Body of a double-insulated 230 V grinder, and the grip for one hand. Distances run back from its front joint.

- Gear case: 68 mm square, 62.8 mm spigot, four tapping screws on a 54 mm square.
- Stator: 50 mm round with two flats 43 mm apart, from 23 to 63 mm, two long screws 41 mm apart.
- Air baffle: 62.4 mm disc, seated at 6 mm.
- Rear bearing: 22 mm outside, 104 to 111 mm, in a rubber sleeve of 25 mm, with a wave washer behind.
- Brushes: on two opposite sides at 90.5 mm, their holders screwed to a flat at 85 mm.
- Rear cover: meets the body at 75 mm, 55 mm across, one screw from the side at 106 mm.
- Switch slider: at 49 mm, 5 mm of travel, with a 2 mm rod along one flat of the stator to a switch behind the bearing.
- Cooling air flows forward past brushes and stator.
- Load: 200 N from the hand, about 60 mm back.
- 4,000 a year.

The body has to insulate, so it is moulded in flame-retardant nylon with 30 % glass. It is a cup that draws forward off one core, with walls near 2.5 mm. Three slides form the brush windows, the boss for the cover's screw and the slider's slot.

Draft would leave the stator loose at one end. Four narrow ribs, with no draft on their crests, grip it by 0.04 mm along its whole length. Four more carry the baffle.

Behind the stator the floor becomes a bridge with a closed pocket for the rear bearing, so no metal there can be touched from behind. Arc-shaped windows round the pocket let the air through. The bridge also gives the brush holders their flat and the switch its screw posts.

Outside, the body narrows from 68 mm at the gear case to about 56 mm for the hand. 200 N at 60 mm is 12 N m. Across the 54 mm screw square that is about 110 N a screw.

The model, in FreeCAD:

```python
"""Motor housing. z runs forward along the motor, and the front joint is at z = -45: a place 60 mm back is at z = -105."""

from math import atan2, degrees, hypot, radians, tan

import FreeCAD as App
import Part
from FreeCAD import Vector

B608 = (8, 22, 7, 12.5)
CASE_BACK = -45
CASE_W = 68
CASE_SCREWS = 54
SEAM, DECK, BRIDGE_END, TAIL, WALL = -120, -130, -162, -198, 2.5
FLARE_ROWS = [(-55, 67.6, 11), (-60, 64.5, 15.5), (-65, 59.8, 22), (-70, 57.2, 25), (-75, 56.4, 26)]
ROOM_ROWS = [(CASE_BACK, 63, 8.5), (-54, 62.8, 8.5), (-64, 54.6, 19), (-74, 51.4, 23.5), (-116, 50.4, 23), (-118, 46, 21), (DECK + WALL, 45.6, 20.8)]
TAIL_ROWS = [(SEAM, 55, 25.3), (-145, 54, 24.5), (-176, 48, 21), (-195, 41.5, 16), (TAIL, 38, 14)]
STATOR_D, STATOR_BACK, STATOR_FRONT, STATOR_SCREWS = 50, -108, -68, 41
COMMUTATOR_END = -140
CREEPAGE = 9  # from live parts to metal that can be touched; IEC 62841-1 asks 8
REAR_BEARING = COMMUTATOR_END - CREEPAGE - B608[2]
BOOT_D = 25
WAVE_H = 1.5
BAFFLE_D = 62.4
BAFFLE_SEAT = -51
WINDOW_RADII, WINDOWS = (16.3, 22.4), [(50, 24), (90, 42), (130, 24)]  # middle and span in degrees, on each side
BRUSH_Z = -135.5
CARBON = (12.5, 5, 7)
BRUSH_SCREW = (19.5, -7.5)
SLIDER_Z = -94
SLIDER_Y = 28.3
SLIDER_LEGS = 12
PEG_W = 4
SWITCH_TRAVEL = 5
ROD_W = 8
ROD_T = 2
ROD_Y = (22.9, 17)
SWITCH_SCREWS = [(10, 5), (-10, 5)]
SWITCH_EARS = BRIDGE_END - 8.5
TAIL_SCREW_AT = Vector(26, 0, -151)
TAIL_WALL = 2.2
END_WALL = 2

ORIGIN = Vector(0, 0, 0)
Z_AXIS = Vector(0, 0, 1)


def turned(*profile, angle=360):
    """A solid of revolution about z from (radius, z) corners."""
    points = [Vector(radius, 0, z) for radius, z in profile]
    return Part.Face(Part.makePolygon(points + points[:1])).revolve(ORIGIN, Z_AXIS, angle)


def outline(points, z):
    """A closed polygon at height z through (x, y) points."""
    points = [Vector(x, y, z) for x, y in points]
    return Part.makePolygon(points + points[:1])


def rounded(width, height, radius, z):
    """A rectangle with round corners."""
    x, y = width / 2 - radius, height / 2 - radius
    arcs = [
        Part.makeCircle(radius, Vector(cx, cy, z), Z_AXIS, start, start + 90)
        for cx, cy, start in [(x, y, 0), (-x, y, 90), (-x, -y, 180), (x, -y, 270)]
    ]
    edges = []
    for i, arc in enumerate(arcs):
        before = arcs[i - 1]
        edges.append(Part.makeLine(before.valueAt(before.LastParameter), arc.valueAt(arc.FirstParameter)))
        edges.append(arc)
    return Part.Wire(edges)


def barrel(rows, inset=0, ruled=True):
    """A loft along z through rounded squares."""
    sections = [rounded(width - 2 * inset, width - 2 * inset, radius - inset, z) for z, width, radius in rows]
    return Part.makeLoft(sections, True, ruled, False, 8)


def pins(points, z, bottom, top, height):
    """Upright cones that stand at height z on (x, y) points."""
    # The seam of each cone faces away from the motor's axis, so that it falls inside the wall
    return [
        Part.makeCone(bottom, top, height, Vector(hypot(x, y), 0, z)).rotated(ORIGIN, Z_AXIS, degrees(atan2(y, x)))
        for x, y in points
    ]


def corners(spacing):
    """The corners of a square about z."""
    half = spacing / 2
    return [(x, y) for x in (-half, half) for y in (-half, half)]


def opposite(x, y):
    """A point and its partner half a turn about z."""
    return [(x, y), (-x, -y)]


def rod_slot(depth, height, draft):
    """The switch rod's slot, from the seam along z, wider at its far end"""
    spread = 2 * abs(height) * tan(radians(draft))
    sections = []
    for z, extra in [(SEAM, 0), (SEAM + height, spread)]:
        x, y = (ROD_W + 0.5 + extra) / 2, (depth + extra) / 2
        sections.append(outline([(-x, ROD_Y[0] - y), (x, ROD_Y[0] - y), (x, ROD_Y[0] + y), (-x, ROD_Y[0] + y)], z))
    return Part.makeLoft(sections, True, True)


def housing_outside():
    # Under the rear cover: spigot, closed bearing bridge, and blind bosses for cover, switch and brush holders
    cover_boss = Part.makeCone(3.8, 4.1, 13, TAIL_SCREW_AT, Vector(-1, 0, 0))
    spigot = (
        Part.makeBox(CASE_W, CASE_W, SEAM - DECK, Vector(-CASE_W / 2, -CASE_W / 2, DECK))
        .fuse(cover_boss)
        .common(barrel(TAIL_ROWS[:3], TAIL_WALL + 0.1))
        .cut(rod_slot(6, DECK - SEAM, 3))
    )
    return (
        barrel([(CASE_BACK, CASE_W, 11), FLARE_ROWS[0]])
        .fuse(barrel(FLARE_ROWS, ruled=False))
        .fuse(barrel([FLARE_ROWS[-1], TAIL_ROWS[0]]))
        .fuse(spigot)
        .fuse(turned((0, DECK), (16, DECK), (15.2, BRIDGE_END), (0, BRIDGE_END)))
        .fuse(pins(SWITCH_SCREWS, SWITCH_EARS, 3, 3.2, BRIDGE_END - SWITCH_EARS))
        .cut(pins(SWITCH_SCREWS, SWITCH_EARS, 1.2, 1.1, 9))
        .cut(pins(opposite(*BRUSH_SCREW), DECK, 1.2, 1.1, 9))
    )


def ribs(first, *crest):
    """Four ribs that stand in from the wall to a rising line of (radius, z)."""
    bottom, top = crest[0][1], crest[-1][1]
    inner, outer = CASE_W / 2 - 10, CASE_W / 2
    lean = (top - bottom) * tan(radians(0.55))
    sections = [
        outline([(inner, -0.3), (outer, -1), (outer, 1), (inner, 0.3)], top),
        outline([(inner, -0.3 - lean), (outer, -1 - lean), (outer, 1 + lean), (inner, 0.3 + lean)], bottom),
    ]
    # Half a turn keeps the seam of the core off the rib's crest
    core = turned(*crest, (0, top), (0, bottom)).rotated(ORIGIN, Z_AXIS, 180)
    rib = Part.makeLoft(sections, True, True).cut(core)
    return [rib.rotated(ORIGIN, Z_AXIS, first + turn) for turn in (0, 90, 180, 270)]


def housing_room():
    """The inside, with screw bosses, ribs, air windows and the rear bearing's seat"""
    floor, seat, ledge, grip, rest = DECK + WALL, BOOT_D / 2, REAR_BEARING - WAVE_H, STATOR_D / 2 - 0.04, BAFFLE_D / 2 - 2.5
    room = (
        barrel(ROOM_ROWS)
        .cut(pins(corners(CASE_SCREWS + 5), CASE_BACK - 22, 7.9, 7.5, 22))
        .cut(pins(opposite((STATOR_SCREWS + 3) / 2, 0), STATOR_BACK - 22, 5.3, 5, 22))
        .cut(pins(opposite(BRUSH_SCREW[0] + 1.4, BRUSH_SCREW[1] + 0.6), floor, 4.6, 4.4, 8.5))
    )
    # Four crush ribs grip the stator along its whole stack, with a lead-in and no draft on their narrow crests; four more carry the baffle
    room = room.cut(ribs(45, (grip, floor), (grip, STATOR_FRONT), (grip + 1, STATOR_FRONT + 4)))
    room = room.cut(ribs(0, (rest - 0.3, BAFFLE_SEAT - 14), (rest, BAFFLE_SEAT)))
    room = room.fuse(
        turned((0, floor), (13.5, floor), (13.1, REAR_BEARING + 9), (seat, REAR_BEARING + B608[2]), (seat, ledge),
               (8.5, ledge), (8.3, BRIDGE_END + END_WALL), (0, BRIDGE_END + END_WALL))
    )
    inner, outer = WINDOW_RADII
    for middle, span in WINDOWS:
        window = turned((inner, DECK), (outer, DECK), (outer, floor), (inner, floor), angle=span)
        for side in (0, 180):
            room = room.fuse(window.rotated(ORIGIN, Z_AXIS, side + middle - span / 2))
    return (
        room.fuse(rod_slot(2 * ROD_T + 0.3, 5, 0.6))
        .fuse(pins(corners(CASE_SCREWS), CASE_BACK - 12.5, 1.45, 1.6, 12.5))
        .fuse(pins(opposite(STATOR_SCREWS / 2, 0), STATOR_BACK - 18, 1.42, 1.6, 18))
    )


def housing_side_holes():
    """Two windows for the brushes and their air, the slider's slot, and the blind pilot of the rear cover's screw"""
    width, height, spread = 15, CARBON[2] + 1.4, 18 * tan(radians(1))
    sections = [
        rounded(width, height, 1, 0),
        rounded(width + 2 * spread, height + 2 * spread, 1 + spread, 18),
    ]
    window = Part.makeLoft(sections, True, True)
    # Width along y, height along z, depth along x
    window.Placement = App.Placement(Vector(10, 0, BRUSH_Z), App.Rotation(Vector(1, 1, 1), 120))
    slot_w, slot_h = PEG_W + 0.4, SLIDER_LEGS + SWITCH_TRAVEL
    slot = Part.makeBox(
        slot_w, 6, slot_h, Vector(-slot_w / 2, SLIDER_Y - 1 - 3, SLIDER_Z + SWITCH_TRAVEL / 2 - slot_h / 2)
    )
    pilot = Part.makeCone(1.48, 1.33, 12.3, TAIL_SCREW_AT + Vector(2, 0, 0), Vector(-1, 0, 0))
    return [window, window.rotated(ORIGIN, Z_AXIS, 180), slot, pilot]


result = housing_outside().cut(housing_room())
for hole in housing_side_holes():
    result = result.cut(hole)
Part.show(result)
```
